- This short upright piece joins two legs to the column of a screen stand. It is in full view.
- Datum: the fork point, where its axis meets those of the legs.
- Legs: 50 mm outside at the fork, raked 31 degrees forward and 15 degrees back, welded on and polished flush.
- Gusset: a 2 mm plate across the inside of the fork, between the legs. Its head, 46.6 mm wide, reaches 12 mm up into this part and is welded to it.
- Column: a 50 x 1.5 mm tube that butts on this part's top, 105 mm above the datum, and lifts off for packing.
- A joining sleeve, 46 mm outside with a 3 mm wall, stands in the top 60 mm. Its axis is 0.5 mm in front of the post's. It must be fixed here permanently, with nothing proud outside.
- Load: 44 N m of forward bending from the column, and up to about 150 N m from the front leg.
- Indoors, cleaned with sprays. 20,000 a year.

The post continues the column, so it is the same 50 x 1.5 mm tube in 304. The outside then runs through the joint without a step, and the 47 mm bore takes the sleeve against its front wall. At 44 N m the plain tube sees about 16 MPa. The front leg's 150 N m, even if the post took it whole, would make that 56 MPa, and 304 yields at about 200. The weak spot is the mitre, where the thin walls would go oval under that load; the gusset ties them across, so it must not be left out.

It is sawn from stock. The foot has two mitres on the planes that bisect post and leg, 15.5 degrees off square in front and 7.5 behind. They meet in a ridge through the fork point. The saw cuts the front one, and the rear one is faced on an angle plate.

Four 7 mm holes for plug welds fix the sleeve. They sit 57 and 93 mm above the fork, 40 degrees either side of the back, away from the viewer. Filled and polished flush, they leave nothing proud.

The model, in CadQuery:

```python
"""Fork post."""

from math import radians, tan
import cadquery as cq

TUBE_D, TUBE_WALL = 50, 1.5
FORK_Z = 785
FRONT_RAKE, REAR_RAKE = -31, 15
SPLICE_Z = 890  # the upright butts on the fork post here
PLUG_WELD_D, PLUG_WELD_ZS, PLUG_WELD_ANGLE = 7, (842, 878), 40  # either side of the post's back, filled and polished flush


def mitre(y, rake):
    """The height, at this y, of the mitre with a leg that leans back by this angle."""
    return y * tan(radians(rake / 2))


post = (
    cq.Workplane("XY")
    .circle(TUBE_D / 2)
    .circle(TUBE_D / 2 - TUBE_WALL)
    .extrude(SPLICE_Z - FORK_Z)
)

mitres = (
    cq.Workplane("YZ")
    .polyline([
        (-TUBE_D, -TUBE_D),
        (TUBE_D, -TUBE_D),
        (TUBE_D, mitre(TUBE_D, REAR_RAKE)),
        (0, 0),
        (-TUBE_D, mitre(-TUBE_D, FRONT_RAKE)),
    ])
    .close()
    .extrude(TUBE_D, both=True)
)
post = post.cut(mitres)

plug_welds = (
    cq.Workplane("XZ", origin=(0, TUBE_D / 2, 0))
    .pushPoints([(0, z - FORK_Z) for z in PLUG_WELD_ZS])
    .circle(PLUG_WELD_D / 2)
    .extrude(2 * TUBE_WALL)
)
for side in (-1, 1):
    post = post.cut(plug_welds.rotate((0, 0, 0), (0, 0, 1), side * PLUG_WELD_ANGLE))

result = post
```
